- Fixed half of a split socket for a 50.8 mm hitch ball, with the shank that carries it. Datum: ball centre; the shank's axis is 10 mm above.
- Shank: welded into a 47 mm bore that spans 101 to 131 mm behind, with open room further back. A 6 mm safety pin crosses it 113.5 mm behind.
- Moving jaw: closes one side and swings 13° on an upright 8 mm pin, 41 mm ahead and 5 mm off centre, away from the jaw. Its 9 mm lug is centred 8.5 mm below.
- The pin steps to 6.5 mm at 16 mm below; its 15 mm head sits 21 mm above.
- Jaw spring: 13.5 mm outside, 45 mm behind.
- Locking sleeve: 49.8 mm bore, 12 mm long; its front face stops 43 mm behind and draws back 23.5 mm.
- Breaking loads: 93.4 kN lengthwise, 31.1 kN sideways, 40.5 kN upright.
- Ball must be held against uplift, yet leave when the jaw opens.
- 20,000 a year; outdoors, painted.

Socket and shank are one drop forging in S355, which can be welded into the bore. The die's 6° draft shapes the head; turning and milling finish only the working faces.

At the safety pin's hole the upright load gives 40.5 × 113.5 = 4,600 Nm. With that hole, the 46.5 mm shank goes fully plastic at about 5,450 Nm, as S355 of this thickness yields at 335 MPa.

The seat is 51.4 mm across, so the ball swivels. It is milled at a 30° tilt toward the jaw. One cut leaves a lip 30° past the equator, and the ball can still leave on the jaw's side.

Behind the head I turn a parallel 49 mm round for the sleeve, ending in a square shoulder 43 mm behind the ball, where the sleeve can't wedge.

The lug's slot is 9.7 mm wide. The pin's holes are 8.2 and 6.7 mm, with a step in the lower cheek and a 16 mm recess for the head. A 15 mm pocket seats the spring.

The part in CadQuery (millimetres):

```python
"""Body, drawn upside down: x runs forward from the ball's centre, z downward from the shank's axis, so the ball's centre lies at z = 10."""

from math import atan2, cos, degrees, radians, sin, tan
import cadquery as cq

PLATE = 5
NECK_R = 28.5
BALL_X, BALL_Z = 290, 10
SEAT_R = 25.7  # for the 2 in (50.8) hitch ball of SAE J684
WRAP = 30  # both lips pass the ball's equator by this angle, and flare by it to clear the ball's neck
BODY_MOUTH_R = 26.2
RIM_Z = 31
DRAFT, MOUTH_DRAFT, STOCK = 6, 10, 1
EDGE_R = 1.5
ROOT_R = 3
SHANK_R, SHANK_END = 23.25, -177
CENTRE_DEPTH = 3  # the lathe's centre hole
LOCK_R, LOCK_X, LOCK_RAMP = 24.5, -88, 5  # the round that the collar rides on
STOP_X = -43  # the round is turned up to the shoulder that stops the collar
ROUND = 0.552  # the fullness of a circle; 1 is nearly square
HEAD = [  # x, y0, y1, z0, z1, fullness of the dome side and of the rim side, lean of the walls as a share of the half width
    (-35, -27.5, 27, -30.5, 31, 0.56, 0.6, 0.06),
    (-27, -31, 30.5, -30, 33, 0.57, 0.7, 0.11),
    (-13, -37.5, 36, -28, 33, 0.6, 0.95, 0.1),
    (0, -40, 37.5, -26.5, 33, 0.62, 0.95, 0.09),
    (14, -39, 35, -25, 33, 0.62, 0.95, 0.09),
    (28, -35, 29, -23, 33, 0.62, 0.95, 0.11),
    (39, -29.5, 21, -20, 33, 0.65, 0.95, 0.14),
    (47, -23.5, 14.5, -17, 33, 0.7, 0.95, 0.2),
    (53, -17.5, 8, -13, 32, 0.7, 0.95, 0.32),
    (56, -12.5, 3.5, -9, 28, 0.7, 0.9, 0.5),
    (57.5, -9, 0, -5, 14, 0.7, 0.8, 0.6),
    (58.5, -5.5, -3.5, -1, 2, 0.7, 0.8, 0.6)]
STOP_Z = -30.5  # the shoulder's crown
SPLIT_Y, NOSE_Y, RECESS_X = 2, 7.5, -70
TAIL_GAP = 1
JOG_X = 10  # the split steps over to the nose within this distance of the ball's axis
ROOF_Z = -3
CAP_UPRIGHT = 0.08  # the cap's wall leans so much less than the body's
HINGE = cq.Vector(41, -5, 0)
PIN_D = 8
PIN_TAIL = 6.5
PIN_HEAD = 15
PIN_PLAY = 0.2
PIN_SEAT_Z, PIN_STEP_Z = -11, 26  # the pin's shoulder seats inside the thin cheek, so peening can't pinch the lug
LUG_Z, LUG_T, LUG_PLAY = 18.5, 9, 0.35  # the slot lies past the ball's equator, where the pull bears
SLOT_BACK = -11.5
POCKET_D = 15
BODY_POCKET = (-45, -8, 9.5)
COLLAR_X = 163
COLLAR_L = 63.5
FORWARD = BALL_X + STOP_X - COLLAR_X - COLLAR_L
SAFETY_HOLE = 6.4
LEAN = tan(radians(DRAFT))
LIP_Y, LIP_Z = SEAT_R * cos(radians(WRAP)), BALL_Z + SEAT_R * sin(radians(WRAP))
SHANK_Z = SHANK_R + PLATE - NECK_R  # the shank has play in the neck, and is welded where it lies on the plate
SAFETY_X = COLLAR_X + FORWARD - 7


def head_section(x, y0, y1, z0, z1, dome, rim, lean):
    """Four quarters, which lean in from the forging's parting; on the cap's side the wall runs on through z = 0, down to the roof."""
    mid, quarters, upright = (y0 + y1) / 2, [], max(lean - CAP_UPRIGHT, 0)
    for y, z, full, inward in ((y1, z1, rim, upright), (y0, z1, rim, lean), (y0, z0, dome, lean), (y1, z0, dome, upright * z0 / z1)):
        side, corner, crown = cq.Vector(x, y, 0), cq.Vector(x, y + (mid - y) * inward, z), cq.Vector(x, mid, z)
        quarters.append(cq.Edge.makeBezier([side, side + (corner - side) * full, crown + (corner - crown) * full, crown]))
    return cq.Wire.assembleEdges(quarters)


def head(r):
    """The outer form that body and cap share, from a round of that radius, with the corners between its rows eased."""
    rows = [(x, -r, r, z0, r, ROUND, ROUND, 0) for x, z0 in ((LOCK_X, -r), (-70, -r), (-58, -r), (-47, STOP_Z), (-39.5, STOP_Z))] + HEAD
    for _ in range(3):
        eased = [[u + (v - u) * t for u, v in zip(a, b)] for a, b in zip(rows, rows[1:]) for t in (0.25, 0.75)]
        rows = [rows[0], *eased[1:-1], rows[-1]]
    return cq.Workplane(obj=cq.Solid.makeLoft([head_section(*row) for row in rows]))


def socket(rim, mouth):
    """The forged pocket: drafted up to the lip, where the ball just passes, then flared, and rounded into the rim's face."""
    draft, flare = radians(MOUTH_DRAFT), radians(WRAP)
    r = mouth - 2 * STOCK
    centre = LIP_Z - (mouth * cos(draft) - r) / sin(draft)
    rim_r = mouth + (rim - LIP_Z) * tan(flare)
    lip_t = ROOT_R * tan((flare - draft) / 2)  # from each corner to the ends of its round
    rim_t = ROOT_R * tan((radians(90) - flare) / 2)
    middle = radians(90 + MOUTH_DRAFT) / 2
    return (
        cq.Workplane("XZ")
        .moveTo(0, centre - r)
        .threePointArc((r * cos(middle), centre - r * sin(middle)), (r * cos(draft), centre - r * sin(draft)))
        .lineTo(mouth - lip_t * sin(draft), LIP_Z - lip_t * cos(draft))
        .tangentArcPoint((mouth + lip_t * sin(flare), LIP_Z + lip_t * cos(flare)), relative=False)
        .lineTo(rim_r - rim_t * sin(flare), rim - rim_t * cos(flare))
        .tangentArcPoint((rim_r + rim_t, rim), relative=False)
        .lineTo(70, rim)
        .lineTo(70, 40)
        .lineTo(0, 40)
        .close()
        .revolve(360, (0, 0, 0), (0, 1, 0))
    )


def creases(part):
    """The edges at which two faces meet at an angle."""
    def sharp(edge):
        middle = edge.positionAt(0.5)
        normals = [face.normalAt(middle) for face in edge.ancestors(part.val(), "Face").Faces()]
        return degrees(normals[0].getAngle(normals[-1])) > 20

    return part.edges().filter(sharp)


def recess_outline(grow):
    """The recess's outline, with every side moved out by that much."""
    tail = SPLIT_Y - TAIL_GAP
    shift = grow * tan(atan2(NOSE_Y - tail, 2 * JOG_X) / 2)
    return [(RECESS_X - grow, tail - grow), (-JOG_X + shift, tail - grow), (JOG_X + shift, NOSE_Y - grow),
            (70 + grow, NOSE_Y - grow), (70 + grow, 50 + grow), (RECESS_X - grow, 50 + grow)]


def body_forging():
    """Shank and head with the pocket, and the recess that the cap fills."""
    recess = (
        cq.Workplane("XY", origin=(0, 0, ROOF_Z))
        .polyline(recess_outline(0)).close()
        .workplane(offset=45)
        .polyline(recess_outline(45 * LEAN)).close()
        .loft(ruled=True)
        .edges("not >Z").fillet(ROOT_R)
    )
    pocket = socket(RIM_Z, BODY_MOUTH_R).translate((0, BODY_MOUTH_R - LIP_Y, 0))
    body = head(LOCK_R + STOCK).cut(recess.add(pocket))

    def around_recess(edge):
        middle = edge.positionAt(0.5)
        return RECESS_X - 5 <= middle.x <= 55 and ROOF_Z - 0.1 <= middle.z <= 40

    body = creases(body).filter(around_recess).fillet(EDGE_R)

    r, end = SHANK_R + STOCK, SHANK_END - STOCK - 3
    shank = (
        cq.Workplane("XY")
        .polyline([(end, 0), (LOCK_X + 1, 0), (LOCK_X + 1, r), (LOCK_X, LOCK_R + STOCK + 0.05), (LOCK_X - 6, r), (end, r)])
        .close()
        .revolve(360, (0, 0, 0), (1, 0, 0))
    )
    # recess for the pin's head
    pin_recess = (
        cq.Workplane(obj=cq.Solid.makeCone(12, 10, 14, cq.Vector(HINGE.x, HINGE.y, PIN_SEAT_Z - STOCK - 14)))
        .faces(">Z").edges().fillet(EDGE_R)
    )
    return body.union(shank).cut(pin_recess)


seat = (
    cq.Workplane("XZ")
    .moveTo(0, -SEAT_R)
    .threePointArc((SEAT_R * cos(radians(45)), -SEAT_R * sin(radians(45))), (SEAT_R, 0))
    .lineTo(SEAT_R, 40)
    .lineTo(0, 40)
    .close()
    .revolve(360, (0, 0, 0), (0, 1, 0))
    .rotate((0, 0, 0), (1, 0, 0), -WRAP)  # the ball leaves the body's seat along this z, toward the open cap
    .translate((0, 0, BALL_Z))
)

# shank, round and shoulder are turned
turning = (
    cq.Workplane("XY")
    .polyline([(SHANK_END - 9, 0), (SHANK_END + CENTRE_DEPTH, 0), (SHANK_END, CENTRE_DEPTH * tan(radians(30))), (SHANK_END, SHANK_R - 1),
               (SHANK_END + 1, SHANK_R), (LOCK_X - LOCK_RAMP, SHANK_R), (LOCK_X, LOCK_R), (STOP_X, LOCK_R), (STOP_X, 40), (SHANK_END - 9, 40)])
    .close()
    .revolve(360, (0, 0, 0), (1, 0, 0))
)

# slot for the cap's lug
slot = (
    cq.Workplane("XY")
    .box(40, 90, LUG_T + 2 * LUG_PLAY, centered=(False, True, True))
    .translate((SLOT_BACK, 0, LUG_Z))
    .rotate((0, 0, 0), (0, 0, 1), DRAFT)
    .translate(HINGE)
)

body = body_forging().cut(turning).cut(seat).cut(slot)
for d, z in ((PIN_HEAD + 1, PIN_SEAT_Z), (PIN_D + PIN_PLAY, PIN_STEP_Z), (PIN_TAIL + PIN_PLAY, 40)):
    body = body.cut(cq.Workplane("XY", origin=(HINGE.x, HINGE.y, z)).circle(d / 2).extrude(-70))
body = body.cut(cq.Workplane("XZ", origin=BODY_POCKET).circle(POCKET_D / 2).extrude(-20))

safety_hole = (
    cq.Workplane("XZ", origin=(SAFETY_X - BALL_X, 0, -SHANK_Z))
    .circle(SAFETY_HOLE / 2)
    .extrude(2 * NECK_R, both=True)
)
body = body.cut(safety_hole)

result = body
```
